In a small quadcopter, four speed controllers and a radio receiver have to be stuck in place by hand. One kind of sticker should do for both.
- Speed controller: 20 g, in heat-shrink. It is fixed by a side 30 long and 20 high, whose long edges are rounded at 1.5 mm, to an upright plastic wall with a 1 mm gap. One sticker each.
- Receiver: 17 g, underside 46 x 27, on a flat circuit board. Two stickers side by side.
- Landing shock: 10 g.
- 12,000 a year.

The controller's side sets the size: between its rounded edges only 17 mm is flat, so the piece is 16 wide, and 18 long. Two of them side by side also fit under the receiver.

Double-sided foam tape, 1 mm thick, fills the gap and evens out the uneven heat-shrink. The load is small: 20 g at 10 g is 2 N on about 286 mm², or 0.007 MPa.

It is cut on a steel-rule die. The corners are rounded at 1.5 mm, since square ones are the first to lift when the liner is peeled.

The part in CadQuery (millimetres):

```python
"""Foam tape."""

import cadquery as cq

FOAM_T = 1
TAPE, TAPE_R = (16, 18), 1.5


def slab(width, length, height, radius):
    """A block with round upright edges that stands on z = 0."""
    return (
        cq.Workplane("XY")
        .rect(width, length)
        .extrude(height)
        .edges("|Z")
        .fillet(radius)
    )


result = slab(*TAPE, FOAM_T, TAPE_R)
```
